The rider of an outdoor carrier rests both feet on a bar between two hanging posts, and some riders will stand on it to get on.

Requirements (mm, measured from each post's centre line):
- The posts are 501 apart.
- A bought clamp on each post grips 28 mm pipe and reaches 72 inward. Its own M6 bolt crosses at 32, in a 6.6 hole, and must stay free.
- Load: 1,000 N in the middle.
- Shoes, grit and rain.
- 20 a year.

The clamps settle the diameter, so what is left to choose is material, wall and length.

A plain tube, sawn to length and powder coated, is strong enough. With 6061-T6 at 28 × 2 mm the section modulus is 992 mm³. Taken as simply supported between the posts, the worst case, 1,000 N × 501 mm / 4 = 125 N m gives 126 MPa. That is less than half the yield, and the clamps' grip lowers it further.

The bar is 413 mm long and starts 44 mm from each post. So 28 mm of it, one diameter, sits in each clamp, and its end stays 8.7 mm clear of the bolt hole. The bar has no holes, which would weaken it and would have to line up with the clamps.

With powder coat alone the bar would be round and smooth, and a wet shoe could slip off it when a rider stands up. So the 357 mm between the clamps is wrapped in gritted anti-slip tape for outdoor use, of a kind made to follow curves. One piece, 355 × 85 mm, goes round once on the clean coat. It stays 1 mm short of each clamp, and its long edges leave a 3 mm gap underneath, away from the soles. The grit wears, so the tape is replaced when it gets smooth or lifts.

CAD program (CadQuery, mm):

```python
"""Foot bar. The origin is its middle, 250.5 from each post's centre line; Z runs along the bar."""

import cadquery as cq

PIPE_D, PIPE_WALL, POST_Z = 28, 2, 250.5
JOINT_SEAT = 44

FOOT_BAR_L = 2 * (POST_Z - JOINT_SEAT)

# After coating, gritted anti-slip tape goes round the bar between the clamps, and not under them.
bar = (
    cq.Workplane("XY")
    .circle(PIPE_D / 2)
    .circle(PIPE_D / 2 - PIPE_WALL)
    .extrude(FOOT_BAR_L / 2, both=True)
)

result = bar
```
